The outer wing's upper and lower skins meet edge to edge at the leading edge, and need something behind them to join on. This part covers the outboard stretch of the left wing.

Stations are from the aircraft's centre. It starts at the middle of a rib at 1091.5 mm, where another backing piece ends, and must stop before the wing tip's spigot at 1486 mm. The leading edge sweeps back in a curve: 29 mm behind the root's leading edge at the start, 56 at station 1287 and 123 at 1484. The chord shrinks from 240 to 118 mm. The section is 14% thick with 3.6% camber, and the skins are 1.1 mm thick.

Three more ribs cross behind it, each cut back for up to 1 mm of material reaching 9 mm aft. Birds, twigs and handling will knock the edge. Sixty a year.

Because the nose curves back and its radius shrinks all the way, a bent or extruded strip wouldn't lie against the skins. I sinter it in PA12 to the true inside shape, standing on its end.

It is a U-shaped shell, 1 mm thick, that follows the skins' inner surface with 0.15 mm for glue. It reaches 9 mm behind the leading edge above and below, so each skin has a proper lap instead of a butt joint 1.1 mm thick. Those are also the sizes that the ribs leave room for.

At the seam, skin and strip together make 2.1 mm of plastic at the inboard end, which helps against knocks. Both thicknesses are drawn in the wing's cross sections, though, and at the outboard end the edge sweeps back 27°. Measured square to the edge, the strip is only 0.9 mm thick there, and the two make 1.9 mm.

The strip is 392 mm long. It begins 0.1 mm outboard of the rib's middle, so that rib supports the joint with the next piece, and it ends 2 mm short of the tip's spigot.

The part in build123d (millimetres):

```python
"""Tip nose strip left."""

import math
from dataclasses import dataclass
from build123d import *

BOND = 0.1  # glue line, and half of each open seam
SEAM = 0.09  # half of a glued seam between formed shells
PLY = 3
CHORD = 283
JOINT_X = 574
TIP_X = 1494
LE_SWEEP, LE_CURVE, TE_CURVE = 46, 82, 43  # how far the outer panel's edges close in toward the tip
WING_THICK, WING_CAMBER = 0.14, 0.036  # four-digit section
SKIN = 1.1
DRAWN_THIN = 0.09  # the share that a tapered upper skin loses where it is drawn deepest
STRIP_INSET = SKIN + 1.5 * BOND
NOSE_RIB_X = (860, 1090)
STRIP_T = 1
NOSE_LAP = 9


def curve(points):
    return Edge.make_spline([Vector(p) for p in points], parameters=list(range(len(points))))


def closed(*runs):
    """Curves through runs of points, each tied to the next by a straight edge unless they meet."""
    edges = []
    for run, following in zip(runs, runs[1:] + runs[:1]):
        edges.append(curve(run))
        if (Vector(run[-1]) - Vector(following[0])).length > 1e-6:
            edges.append(Edge.make_line(run[-1], following[0]))
    return Wire(edges)


def steps(a, b, count):
    return [a + (b - a) * k / count for k in range(count + 1)]


def crest(u):
    """1 where a section is thickest, falling to 0 toward both edges."""
    return math.exp(-((abs(u) - 0.58) / 0.15) ** 2)


@dataclass(frozen=True)
class Foil:
    """A four-digit aerofoil with a blunt trailing edge, in (y, z)."""
    le: float
    te: float
    thick: float
    camber: float = 0
    edge: float = 0.6

    def point(self, u, inset=0):
        """u runs from -1 at the lower trailing edge, through 0 at the nose, to 1."""
        if inset:
            way = (self.point(u + 1e-4) - self.point(u - 1e-4)).normalized()
            return self.point(u) + Vector(way.Y, -way.X) * inset
        s, chord = u * u, self.te - self.le
        half = 5 * self.thick * chord * (0.2969 * abs(u) - 0.126 * s - 0.3516 * s ** 2 + 0.2843 * s ** 3 - 0.1036 * s ** 4) + self.edge * s
        arch = self.camber * chord * (1 - ((s - 0.4) / (0.4 if s < 0.4 else 0.6)) ** 2)
        return Vector(self.le + chord * s, arch + math.copysign(half, u))

    def u(self, y):
        return math.sqrt((y - self.le) / (self.te - self.le))

    def height(self, y, side=1, inset=0):
        return self.point(side * self.u(y), inset).Y

    def middle(self, y):
        return (self.height(y) + self.height(y, -1)) / 2

    def depth(self, y):
        return self.height(y) - self.height(y, -1)

    def slope(self, y, side=1):
        return math.degrees(math.atan(self.height(y + 0.5, side) - self.height(y - 0.5, side)))

    def outline(self, inset=0, end=None, relief=0):
        """From the upper rear end round the nose to the lower one; relief is room for glue at the crests."""
        last = self.u(end or self.te)
        points = [self.point(u, inset + relief * crest(u)) for u in steps(last, -last, 28)]
        return [((end or self.te) if k in (0, 28) else p.X, p.Y) for k, p in enumerate(points)]

    def section(self, x, inset=0, end=None):
        return closed([(x, y, z) for y, z in self.outline(inset, end)])

    def face(self, inset=0, end=None, relief=0):
        return Face(closed(self.outline(inset, end, relief)[::-1]))

    def nose(self, inset, lap):
        """Round the leading edge, as far as lap behind it."""
        last = self.u(self.le + lap)
        return [tuple(self.point(u, inset))[:2] for u in steps(last, -last, 8)]

    def half(self, x, side, inset=0):
        """One skin's line, from the seam at the nose to the trailing edge."""
        thin = DRAWN_THIN if side > 0 and x > JOINT_X + PLY else 0
        between = [self.point(side * u, inset * (1 - thin * crest(u))) for u in steps(0, 1, 16)[1:-1]]
        return [(x, self.le + inset, side * SEAM), *((x, p.X, p.Y) for p in between), (x, self.te, side * (self.edge - inset))]


def wing_foil(x=0):
    s = max(x - JOINT_X, 0) / (TIP_X - JOINT_X)
    return Foil(LE_SWEEP * s + LE_CURVE * s ** 5.5, CHORD - TE_CURVE * s * s, WING_THICK, WING_CAMBER, SKIN + SEAM)


OUTER_BAY_X = (JOINT_X + PLY + 2 * BOND, NOSE_RIB_X[1] + PLY / 2, TIP_X - 10)


def nose_strip(inner, outer):
    """Both skins lap on it at the leading edge; at the trailing edge they close on a bead of cement 6 wide."""
    def section(x):
        outside, inside = ([(x, *p) for p in wing_foil(x).nose(inset, NOSE_LAP)] for inset in (STRIP_INSET, STRIP_INSET + STRIP_T))
        return closed(outside, inside[::-1])

    with BuildPart() as strip:
        add(Solid.make_loft([section(x) for x in steps(inner, outer, 6 if inner > JOINT_X else 1)]))
    return strip.part


def make_tip_nose_strip_right():
    return nose_strip(OUTER_BAY_X[1] + BOND, OUTER_BAY_X[2])


def point(place, x=0, y=0, z=0):
    return (place * Pos(x, y, z)).position


def way(place, x=0, y=0, z=0):
    return point(place, x, y, z) - point(place)


piece = make_tip_nose_strip_right()

with BuildPart() as other:
    add(piece)
    mirror(about=Plane.YZ, mode=Mode.REPLACE)

result = other.part
```
